- Holds a magnet on the end of a servo motor's shaft, in front of an angle sensor. The motor's commutation relies on it, so it must not slip.
- Datum: the shaft's last shoulder; distances run towards the sensor.
- Shaft end: 8 mm diameter, 7 mm long, with a flat 3.5 mm from the centre that starts at 1.5 mm.
- Magnet: a disc, 6 × 3 mm, magnetised across its diameter.
- Sensor face at 14.1 mm; the air gap should be 1.5 mm.
- A fixed wall with a 20 mm hole surrounds the first 3 mm.
- Up to 4,500 rpm, in a dry, warm housing.
- Quantity: 1,000 a year.

A steel holder would draw the magnet's field away from the sensor, so the hub is aluminium, turned and parted from 6061 bar.

Its length sets the air gap: 12.6 mm from the shoulder leaves the 1.5 mm wanted. The hub stops on that shoulder, so nobody has to set the gap by hand.

The body is 16 mm across, which clears the wall's hole by 2 mm and gives an M3 set screw 4 mm of wall to grip in. The screw sits 4 mm from the shoulder and bears on the shaft's flat, so the hub can't creep round and lose the encoder's zero.

In front, a 9 mm nose holds the magnet in a 6.1 mm seat, 3 mm deep, with play for adhesive. A 2.1 mm floor separates it from the shaft's bore.

The model, in CadQuery:

```python
"""Encoder hub. It stands along z, which points to the sensor; the shaft's shoulder, the brief's datum, is at z = 252.5."""

import cadquery as cq

EDGE = 0.3
LEAD = 0.6
BODY_TO = 253
REAR_TO = 255.5
TAIL_D = 8
TAIL_FROM = BODY_TO - 0.5
TAIL_TO = 259.5
POST_H = 12
BOARD_AT = REAR_TO + POST_H
SENSOR_H = 0.9
AIR_GAP = 1.5
MAGNET_H = 3
MAGNET_SEAT_D = 6.1
HUB_D, HUB_NOSE_D, HUB_NOSE_FROM, HUB_SET_SCREW, HUB_SET_AT = 16, 9, 261.5, 3, 256.5  # the hub stops on the shaft's shoulder
HUB_TO = BOARD_AT - SENSOR_H - AIR_GAP

# body and nose
hub = (
    cq.Workplane("XY", origin=(0, 0, TAIL_FROM))
    .circle(HUB_D / 2)
    .extrude(HUB_NOSE_FROM - TAIL_FROM)
    .edges("%CIRCLE")
    .chamfer(EDGE)
    .faces(">Z")
    .workplane()
    .circle(HUB_NOSE_D / 2)
    .extrude(HUB_TO - HUB_NOSE_FROM)
)

# magnet seat
hub = (
    hub.faces(">Z")
    .workplane()
    .hole(MAGNET_SEAT_D, MAGNET_H)
    .faces(">Z")
    .edges()
    .chamfer(EDGE)
)

# shaft bore
hub = (
    hub.faces("<Z")
    .workplane()
    .hole(TAIL_D, TAIL_TO + 0.5 - TAIL_FROM)
    .faces("<Z")
    .edges(cq.selectors.RadiusNthSelector(0))
    .chamfer(LEAD)
)

# set screw, from the axis outward on +x
set_screw = (
    cq.Workplane("YZ", origin=(0, 0, HUB_SET_AT))
    .circle(HUB_SET_SCREW / 2)
    .extrude(HUB_D / 2)
)

result = hub.cut(set_screw)
```
